- Each track roller of a mower turns on a stub that stands out from one side of a steel arm. Four rollers a machine make 1,200 stubs a year.
- Datum: the arm's outer face; distances run inward from it.
- The arm is 10 mm thick with a 17 mm hole. A loose washer, 3 mm thick with a 17 mm hole, lies on its inner side.
- One M10 bolt from the outer side must hold the stub. It has a locking patch, and is driven with the roller already on the stub.
- Two sealed 6204 bearings (20 × 47 × 14 mm) sit side by side from 18 to 46 mm. Only their inner rings may be touched.
- A standard 1.2 mm circlip for a 20 mm shaft keeps them on.
- The roller's inner face is at 52 mm, and nothing may stand past it.
- Load: up to 3.8 kN, square to the axis, at 32 mm.
- It works in wet grass and mud.

The bolt can only pull the stub outward, so the stub needs a shoulder that bears on the washer. It is turned from C45 bar in steps.

A 16.8 mm spigot passes through washer and arm and ends 1 mm short of the outer face. The bolt head therefore clamps the arm and never bottoms on the stub. The M10 thread is 24 mm deep in that end.

Next comes a collar, 26 mm across and 5 mm long. It bears on the washer on one side and sets the first bearing at 18 mm on the other, touching only the inner ring. The 20 mm seat follows, then the circlip's groove, and the stub ends at about 51 mm, inside the roller.

At the arm's inner face the load has a lever of 22 mm: 84 N m. Counting only the spigot with its thread bored out, that is about 205 MPa, which C45 bears, and the bolt's clamping lowers it. Zinc plating keeps rust off.

A plain round stub could not be held while the bolt is driven: the locking patch would turn it in its bearings, and only its inner end is in reach. That end therefore has a hexagon socket for a key, 8 mm across flats and 6 mm deep. It is broached in a drilled hole, 8.2 mm wide and 9 mm deep, which leaves room for the chips and 7 mm of solid metal before the thread's own hole.

CAD program (build123d, mm):

```python
"""Roller axle. z = 0 is the spigot's end, 1 mm inside the arm's outer face; z runs inward."""

import math
from functools import cache
from build123d import *

def sin(degrees):
    return math.sin(math.radians(degrees))


def cos(degrees):
    return math.cos(math.radians(degrees))


PITCH = {3: 0.5, 4: 0.7, 5: 0.8, 6: 1, 8: 1.25, 10: 1.5, 12: 1.75, 16: 2}  # ISO metric coarse
WHEEL_BEARING = (20, 47, 14)  # 6204
ARM_T = 10


def clip_end(d, z):
    """The end of a 20 mm pin from its DIN 471 groove at z."""
    return [(d, z), (19, z), (19, z + 1.3), (d, z + 1.3), (d, z + 4.8, -1), (0, z + 4.8)]


ROLLER_AXLE = [(0, 0), (16.8, 0, -0.5), (16.8, ARM_T + 2), (26, ARM_T + 2, -0.5), (26, 17, -0.5), (20, 17), *clip_end(20, 17 + 2 * WHEEL_BEARING[2])]
TAP_DEPTH = {6: 15, 10: 24, 12: 30}  # blind threads in the ends of pins and shafts
KEY_SOCKET, SOCKET_DRILL = (8, 6), (8.2, 9)  # a hexagon's flats and depth; diameter and depth of the hole that it is broached in
X, Y, Z = Vector(1, 0, 0), Vector(0, 1, 0), Vector(0, 0, 1)


def runs(points, radii, closed=False):
    """The straights (start, end) and arcs (start, middle, end) of a line through points whose corners are rounded, or chamfered where the radius is negative."""
    points, corners = [Vector(p) for p in points], []
    for k, (p, r) in enumerate(zip(points, radii)):
        if not r or not closed and k in (0, len(points) - 1):
            corners.append((p,))
            continue
        back, on = (points[k - 1] - p).normalized(), (points[(k + 1) % len(points)] - p).normalized()
        half = back.get_angle(on) / 2
        reach = -r if r < 0 else r * cos(half) / sin(half)
        middle = [p + (back + on).normalized() * (r / sin(half) - r)] if r > 0 else []
        corners.append((p + back * reach, *middle, p + on * reach))
    found = []
    for here, then in zip(corners, corners[1:] + corners[:1] if closed else corners[1:]):
        found += [here] * (len(here) > 1) + [(here[-1], then[0])] * ((then[0] - here[-1]).length > 1e-6)
    return found


def line(points, radii, closed=False):
    return Wire([Edge.make_line(*run) if len(run) == 2 else Edge.make_three_point_arc(*run) for run in runs(points, radii, closed)])


def outline(corners):
    """A flat face from its corners (x, y) or (x, y, radius)."""
    if sum(a[0] * b[1] - a[1] * b[0] for a, b in zip(corners, corners[1:] + corners[:1])) < 0:
        corners = corners[::-1]
    return Face(line([c[:2] for c in corners], [c[2] if len(c) > 2 else 0 for c in corners], closed=True))


def at(point, way=Z, x=None):
    """The place whose z axis points along way."""
    way = Vector(way)
    return Location(Plane(point, x or (X if abs(way.X) < 1e-6 else Y.cross(way) if abs(way.Y) < 1e-6 else Z.cross(way)), way))


def turned(profile, place=Location(), mode=Mode.ADD):
    revolve(place * (Plane.XZ * outline([(c[0] / 2, *c[1:]) for c in profile])), Axis.Z.located(place), mode=mode)


def tapped(point, way, m):
    """A blind thread, with three pitches of its core hole and the drill's point below it."""
    depth, core = TAP_DEPTH[m], m - PITCH[m]
    floor = depth + 3 * PITCH[m]
    turned([(0, 0), (m, 0), (m, depth), (core, depth), (core, floor), (0, floor + 0.3 * core)], at(point, way), Mode.SUBTRACT)


@cache
def make_roller_axle():
    with BuildPart() as axle:
        turned(ROLLER_AXLE)
        tapped((0, 0, 0), Z, 10)
        end, (flats, deep), (d, depth) = ROLLER_AXLE[-1][1], KEY_SOCKET, SOCKET_DRILL
        turned([(0, 0), (d, 0), (d, depth), (0, depth + 0.3 * d)], at((0, 0, end), -Z), Mode.SUBTRACT)
        with BuildSketch(Plane.XY.offset(end - deep)):  # a key holds the axle here while its bolt is driven
            RegularPolygon(flats / 2, 6, major_radius=False)
        extrude(amount=deep, mode=Mode.SUBTRACT)
    return axle.part


result = make_roller_axle()
```
